The thumb of a robot hand swings about an upright 2.49 mm pin, and this fixed bracket holds the pin and passes the thumb's load to the hand's frame. Take the pin's axis at the swivel's mid-height as datum: the swivel is 11 mm high, carries a 0.4 mm bush flange on each end face, and sweeps a crank 10.3 mm out from the axis. The frame's face is 22.3 mm behind the axis and offers two M2.5 screws from behind at heights ±4.5 mm, reaching 5.3 mm past the face, and two 2 mm dowels standing 3 mm proud, seen from the axis at 2.8 mm right, 6.6 down and 2.8 left, 2.2 up. A stalled thumb twists the bracket with 2.2 N m about the normal of that face, while the crank may be pushed sideways with 150 N at mid-height. 200 a year, indoors.

The twist decides this part. Screws alone would let the bracket creep round, so the dowels carry it: they are 10.4 mm apart, which makes 2,200 / 10.4 = 210 N each, or 35 MPa over the 3 mm on which a dowel bears. If they take the crank's push as well, the worse one sees about 310 N, or 50 MPa. Their uneven places also prevent fitting it upside down.

The shape is a C, milled from a block of 7075. Its lugs are 12 mm apart, which leaves the swivel 0.1 mm of play at each end. They are 2.8 mm thick and 10 mm wide. The twist loads each with about 150 N and the crank's push with 75 N more, and 12.7 mm further back, at the root, that gives about 60 MPa.

The throat is 12.7 mm deep with 2.1 mm corners, which start at 10.6 mm, just beyond the crank's sweep. Behind it, 9.6 mm of solid metal holds threads 6.2 mm deep. Both lugs are bored in one set-up so that the pin runs true, and a counterbore in the lower one takes the screw that closes it.

CAD program (CadQuery, mm):

```python
"""Thumb bracket."""

import cadquery as cq

PITCH = {1.6: 0.35, 2: 0.4, 2.5: 0.45, 3: 0.5, 4: 0.7}
PIVOT = 2.5  # reamed in line through both walls of every main pivot
FLANGE_T = 0.4
DOWEL_HOLE = 2.02
PLAY = 0.1  # end play on each side of a fork
HOLE_LEAD_IN = 0.2  # on holes under 3 mm
HEAD_SEAT = 3.7  # for an ISO 7045 M1.6 screw
PAN_HEADS = {1.6: (3.2, 1.3), 2: (4, 1.6)}
SWING_AT = (-22.5, -20, 74)
SWIVEL_H = 11
LUG_T = 2.8
LUG_R = 5
SWING_CRANK_R = 7.8
BEVEL = 0.35
RIB_Y = 2.3
BRACKET_SCREW_Z = 4.5
BRACKET_THREAD = 6.2
BRACKET_DOWELS = [(2.8, -6.6), (-2.8, 2.2)]
DOWEL_ROOM = 4

SIDES = (-1, 1)
THRUST = FLANGE_T + PLAY  # from a bushed tongue to its fork
LUG_IN = SWIVEL_H / 2 + THRUST
LUG_OUT = LUG_IN + LUG_T
SWING_END = LUG_OUT - PAN_HEADS[1.6][1]

back, throat = RIB_Y - SWING_AT[1], SWING_CRANK_R + 3.3

window = (
    cq.Workplane("XY")
    .box(2 * LUG_R, throat + 1.6 + 10, 2 * LUG_IN, centered=(True, False, True))
    .edges("|X and >Y")
    .fillet(2.1)
    .translate((0, -10, 0))
)

bracket = (
    cq.Workplane("XY")
    .moveTo(LUG_R, 0)
    .lineTo(LUG_R, back)
    .lineTo(-LUG_R, back)
    .lineTo(-LUG_R, 0)
    .threePointArc((0, -LUG_R), (LUG_R, 0))
    .close()
    .extrude(LUG_OUT, both=True)
    .faces("|Z")
    .edges()
    .chamfer(BEVEL)
    .cut(window)
)

# The pivot, with a seat for its head in the lower lug
bracket = (
    bracket.faces(">Z")
    .workplane(origin=(0, 0, 0))
    .cskHole(PIVOT, PIVOT + 2 * HOLE_LEAD_IN, 90, depth=LUG_OUT)
    .faces("<Z")
    .workplane(origin=(0, 0, 0))
    .cboreHole(PIVOT, HEAD_SEAT, LUG_OUT - SWING_END, depth=LUG_OUT)
)

# Blind threads, their cores drilled two pitches deeper, and the dowel holes
bracket = (
    bracket.copyWorkplane(cq.Workplane("ZX", origin=(0, back, 0)))
    .pushPoints([(s * BRACKET_SCREW_Z, 0) for s in SIDES])
    .cboreHole(2.5 - PITCH[2.5], 2.5, BRACKET_THREAD, depth=BRACKET_THREAD + 2 * PITCH[2.5])
    .pushPoints([(z, x) for x, z in BRACKET_DOWELS])
    .cskHole(DOWEL_HOLE, DOWEL_HOLE + 2 * HOLE_LEAD_IN, 90, depth=DOWEL_ROOM)
)

result = bracket
```
